- Two of these join a row of AA cells to a toy's leads, one at the plus end and one at the minus end.
- Datum: the bay's floor and the cell's axis, which lies 7.2 above it.
- The bay's end wall has an upright slot, 13.4 wide at the floor and centred on the cell, with 0.35 of room for thickness. The slot widens to 13.47 at 3.8 up.
- The floor is 1.5 thick. An opening in it, 2.3 wide, lies 4.3 to one side of the axis. The lead is soldered below.
- The battery door closes 15 above the floor.
- At the plus end it meets the cell's pip. At the minus end it carries a soldered coil spring, 4.5 across inside, which presses with 4 to 5.5 N.
- Current: 0.5 A in use, 1.2 A briefly.
- 200,000 a year.

At 200,000 a year a progressive die pays, and one shape for both ends needs only one die. Steel strip of 0.25 mm goes into the 0.35 slot. Nickel plating keeps the contact clean and lets it take solder.

The plate is 13.2 wide and 14.6 high. It slides down the slot freely until a barb on each edge, 0.17 proud, makes it 13.54 wide and grips the plastic. If it creeps up, the door stops it after 0.4 mm.

A dimple 0.8 high lies on the cell's axis. At the plus end it meets the pip. At the minus end its foot, 4.4 across, centres the spring's 4.5 bore for soldering.

The tag is 1.8 wide and 5 long. It passes the floor and stands 3.5 mm below it, where the lead is soldered away from the cells.

CAD program (build123d, mm):

```python
"""Battery terminal. A plate that slides down the bay's end wall, with a dimple for its cell and a solder tag.

It is drawn lying on its back: Y points up from the bay's floor, X = 0 is at the cell's axis and Z points to the cell.
"""

import math
from build123d import *

CORE_DRAFT = 0.6
BAY_FLOOR = 23
CELL_PITCH = 14.8
CELL_H = BAY_FLOOR + 7.2


def lean(angle):
    return math.tan(math.radians(angle))


STRIP_T = 0.25
CONTACT_W = 13.2
CONTACT_H = 14.6
TAG_W = 1.8
TAG_L = 5
TAG_V = CONTACT_W / 2 - 2.3
BARB = [(0, 2), (0.17, 3.6), (0.17, 3.9), (0, 3.9)]  # on both edges; it presses into the slot
DIMPLE_D, DIMPLE_H = 2.8, 0.8  # it meets a cell's plus pip, or centres the spring at a minus end


def peg(at, d, start, end, draft=CORE_DRAFT):
    """A round pin or boss, d across at height `start`, that narrows toward `end`; a negative draft widens it."""
    other = d - 2 * abs(end - start) * lean(draft)
    base = Plane((*at, start), x_dir=(0.6, 0.8, 0), z_dir=(0, 0, end - start))
    return Solid.make_cone(d / 2, other / 2, abs(end - start), base) if draft else Solid.make_cylinder(d / 2, abs(end - start), base)


def contact_cells(bridge):
    return (-CELL_PITCH / 2, CELL_PITCH / 2) if bridge else (0,)


bridge = False

cells = contact_cells(bridge)
half = cells[-1] + CONTACT_W / 2
dimples = lambda h: [peg((u, CELL_H - BAY_FLOOR), DIMPLE_D + 2 * DIMPLE_H, h, h + DIMPLE_H, 45) for u in cells]
with BuildPart() as contact:
    with BuildSketch():
        with Locations((0, CONTACT_H / 2)):
            Rectangle(2 * half, CONTACT_H)
        for s in (1, -1):
            Polygon(*[(s * (half + u), v) for u, v in BARB[::s]], align=None)
        if not bridge:
            with Locations((TAG_V, -TAG_L / 2)):
                Rectangle(TAG_W, TAG_L)
    extrude(amount=STRIP_T)
    add(dimples(STRIP_T))
    add(dimples(0), mode=Mode.SUBTRACT)

result = contact.part
```
